The head cushion of a stretcher's mattress needs a base layer that slides on a smooth plastic deck while staff drag the patient across. Measured from the cushion's fold edge, the cushion is 460 mm wide up to 410 mm, narrows to 390 at 580 and ends 310 wide at 610. A handle on each side, 200 mm long, is centred at 256 mm; its two sewn tails reach in to 240 mm from the centre line. Each handle may be pulled with 200 N. The trolley's side guards stand 317 mm from the centre line. The layer is wiped with disinfectant, and 2,000 are made a year.

One flat piece of 1 mm coated cloth closes the cushion from below and takes the handles' pull directly, so the cushion's upper cover isn't dragged by its seams.

The body follows the cushion, and toward the narrowing head end it stands a few millimetres outside it, which leaves an edge to sew to. Between 110 and 385 mm it widens into two flaps, 276 mm from the centre line. They give each tail 36 mm of cloth to be sewn to and run past the handle's ends by 46 and 29 mm. They stay 41 mm short of the guards.

The flaps' corners are rounded to 10 mm so that a pull doesn't start a tear there. That includes the inward corner where the flap runs back into the body, 226 mm from the centre line and 455 mm from the fold edge: if it were sharp, a tear could start at it. A steel-rule die cuts the outline in one stroke, and the coating faces wet wiping.

CAD program (CadQuery, mm):

```python
"""Back underlay."""

import cadquery as cq

CLOTH = 1
CUSHION_X = 230
FLAP_X = 276
BACK_UNDERLAY = [(CUSHION_X, 0), (CUSHION_X, 80), (FLAP_X, 110), (FLAP_X, 385), (226, 455), (198, 582), (156, 614)]
FLAP_RADIUS = 10
TOP_RADIUS = 4


def mirrored(*corners):
    return [*corners, *[(-x, y) for x, y in reversed(corners)]]


# A flat piece about z = 0
result = (
    cq.Workplane("XY")
    .polyline(mirrored(*BACK_UNDERLAY))
    .close()
    .extrude(CLOTH / 2, both=True)
    # Flap corners, from y = 80 to y = 455
    .edges("|Z")
    .edges(cq.selectors.BoxSelector((-FLAP_X - 1, 79, -CLOTH), (FLAP_X + 1, 456, CLOTH)))
    .fillet(FLAP_RADIUS)
    # Top corners
    .edges("|Z and >Y")
    .fillet(TOP_RADIUS)
)
```
